- Job: carry the four motors, the landing legs and all the electronics of a 49 g quadcopter.
- Datum: centre of the top face, nose toward -y.
- Motor axes: (±42, ±42) mm. Each motor sits in a rubber ring that snaps into a 9 mm hole; its flanges are 12.2 mm across and 1.6 mm apart.
- Legs: 1.6 mm thick, in line with the diagonal. Ears 7.2 to 9.8 mm each side of the motor axis pass up through the board and are soldered.
- Radio: 18 x 31 mm, on the centreline, antenna end at y = -29.1. Its first 6.5 mm must overhang.
- Pins: 0.5 mm square, eight a row at 2 mm pitch, x = ±12.7, rows centred on y = -4.5.
- Propellers: 55 mm across, above the board, blowing down.
- Loads at each axis: 0.22 N lift, 10 N landing; 1.4 A to each motor.
- Indoors; 10,000 a year.

The board has to conduct as well as carry, so I make the whole airframe from 1.6 mm FR4, which also fits between the rings' flanges.

The centre is 45 x 45 mm with cut corners. These lie 27.8 mm from the middle, so blades turning 59.4 mm out miss them by 4 mm. The front edge at y = -22.5 leaves 6.6 mm of antenna in the air.

Each arm tapers from 8 to 5.6 mm and is slotted into two rails, which saves weight and lets air through. At the narrow place near the root the rails are 1.8 mm wide. A 10 N landing gives 10 x 27.9 / 1.54 = 180 MPa there, to be proved by drops.

The leg slots are 1.7 mm wide, leaving solder room round the 1.6 mm ears. The outer one is open at the tip. Each 12.8 mm ring has a 3.8 mm gap on one side.

The outline is routed, so inside corners are rounded. Small bites remain where the board breaks from its panel. Pin holes are 0.8 mm, and there are two plain 2.5 mm holes.

The model, in CadQuery:

```python
"""Frame board. z = 0 is its underside; the brief's datum, the top face, is at z = BOARD_T."""

import math
import cadquery as cq

ROTOR_SQUARE = 84
ARM_LENGTH = ROTOR_SQUARE / math.sqrt(2)
ARM_ANGLES = (225, 135, 45, 315)  # rotors 1 to 4: front right, rear right, rear left, front left
BOARD_T = 1.6  # one laminate for frame and legs
ROUTER_R = 0.5  # inside corners of the boards
BITE_D, BITE_PITCH, BITE_COUNT = 0.5, 0.8, 4  # what is left of the break-off perforations
BODY = 45
DECK_HOLE_D, DECK_HOLE_AT = 2.5, (17.2, -2.3)  # unplated, one outside each pin row
ARM_ROOT_W, ARM_END_W = 8, 5.6
ARM_ROOT, ARM_TAPER_END = (BODY * math.sqrt(2) - ARM_ROOT_W) / 2, 49.5  # from the centre
ARM_SLOT_START, ARM_SLOT_W = 29.5, 4
ARM_TIP = 9.9  # beyond the rotor axis
RING_D = 12.8
RING_HOLE_D = 9
RING_GAP = 3.8  # each ring is open on its right, seen from the centre
LEG_SLOT_W = BOARD_T + 0.1  # its walls are plated, so that solder wicks in between them and the ear's pads
LEG_SLOT_FROM = 6.6  # to each side of the rotor axis
NOSE_BITE_X, RAIL_BITE_AT, RAIL_BITE_DEPTH = 11, 42.4, 0.15  # on the front edge, and on the two rails that face forward
PIN_PITCH = 2
PINS = 8
ROW_X, ROW_Y = 12.7, -4.5
PLATED_HOLE_D = 0.8


def corners(body, *points):
    """The upright edges of a body that lie nearest to these points."""
    upright = body.edges("|Z")
    return body.newObject([upright.edges(cq.selectors.NearestToPointSelector((x, y, BOARD_T / 2))).val() for x, y in points])


def both_sides(*points):
    return [(side * x, y) for x, y in points for side in (1, -1)]


def symmetric(*half):
    """The outline whose right half runs through these points."""
    return [*half, *[(-x, y) for x, y in reversed(half)]]


def plate(points):
    return cq.Workplane("XY").polyline(points).close().extrude(BOARD_T)


def make_arm():
    """One arm along x: two rails, the open ring for the grommet, and a slot to each side of the ring for the leg's ears."""
    tip, slot_centre = ARM_LENGTH + ARM_TIP, ARM_SLOT_START + ARM_SLOT_W / 2
    inner, outer = ARM_LENGTH - LEG_SLOT_FROM, ARM_LENGTH + LEG_SLOT_FROM
    neck = math.sqrt(RING_D**2 - ARM_END_W**2) / 2
    across = lambda *half: [*[(x, -w / 2) for x, w in half], *[(x, w / 2) for x, w in reversed(half)]]
    rotor = cq.Workplane("XY", origin=(ARM_LENGTH, 0, 0))
    arm = (
        plate(across((0, ARM_ROOT_W), (ARM_ROOT, ARM_ROOT_W), (ARM_TAPER_END, ARM_END_W), (tip, ARM_END_W)))
        .union(rotor.circle(RING_D / 2).extrude(BOARD_T))
        .cut(rotor.circle(RING_HOLE_D / 2).extrude(BOARD_T))
        .cut(rotor.center(0, -RING_D / 2).rect(RING_GAP, RING_D).extrude(BOARD_T))
        .cut(plate(across((ARM_SLOT_START, ARM_SLOT_W), (slot_centre, ARM_SLOT_W), (ARM_TAPER_END, LEG_SLOT_W), (inner, LEG_SLOT_W))))
        .cut(plate(across((outer, LEG_SLOT_W), (tip, LEG_SLOT_W))))
    )
    arm = corners(arm, *across((ARM_SLOT_START, ARM_SLOT_W))).fillet(3 * ROUTER_R)
    arm = corners(arm, *across((inner, LEG_SLOT_W), (outer, LEG_SLOT_W))).fillet(ROUTER_R)
    return corners(arm, *across((ARM_LENGTH - neck, ARM_END_W), (ARM_LENGTH + neck, ARM_END_W))).fillet(2 * ROUTER_R)


def make_frame():
    arm = make_arm()
    pit = BODY / 2 - ARM_ROOT_W / math.sqrt(2)
    taper = (ARM_ROOT_W - ARM_END_W) / 2 / (ARM_TAPER_END - ARM_ROOT)
    bite_out = ARM_ROOT_W / 2 - taper * (RAIL_BITE_AT - ARM_ROOT) + BITE_D / 2 - RAIL_BITE_DEPTH
    nose_bites = [cq.Location((x, y, 0)) for x, y in both_sides((NOSE_BITE_X, -BODY / 2))]
    rail_bites = [
        cq.Location((0, 0, 0), (0, 0, 1), angle)
        * cq.Location((RAIL_BITE_AT, side * bite_out, 0), (0, 0, 1), -side * math.degrees(math.atan(taper)))
        for angle, side in ((ARM_ANGLES[0], 1), (ARM_ANGLES[3], -1))
    ]
    bites = [
        place * cq.Location(((i - (BITE_COUNT - 1) / 2) * BITE_PITCH, 0, 0))
        for place in nose_bites + rail_bites
        for i in range(BITE_COUNT)
    ]
    frame = plate(symmetric((pit, -BODY / 2), (BODY / 2, -pit), (BODY / 2, pit), (pit, BODY / 2)))
    for angle in ARM_ANGLES:
        frame = frame.union(arm.rotate((0, 0, 0), (0, 0, 1), angle))
    frame = corners(frame, *both_sides((pit, BODY / 2), (pit, -BODY / 2), (BODY / 2, pit), (BODY / 2, -pit))).fillet(2 * ROUTER_R)
    return frame.cut(cq.Workplane("XY").pushPoints(bites).circle(BITE_D / 2).extrude(BOARD_T))


result = (
    make_frame()
    .copyWorkplane(cq.Workplane("XY", origin=(0, ROW_Y, BOARD_T)))
    .rarray(2 * ROW_X, PIN_PITCH, 2, PINS)
    .hole(PLATED_HOLE_D)
    .copyWorkplane(cq.Workplane("XY", origin=(0, 0, BOARD_T)))
    .pushPoints(both_sides(DECK_HOLE_AT))
    .hole(DECK_HOLE_D)
)
```
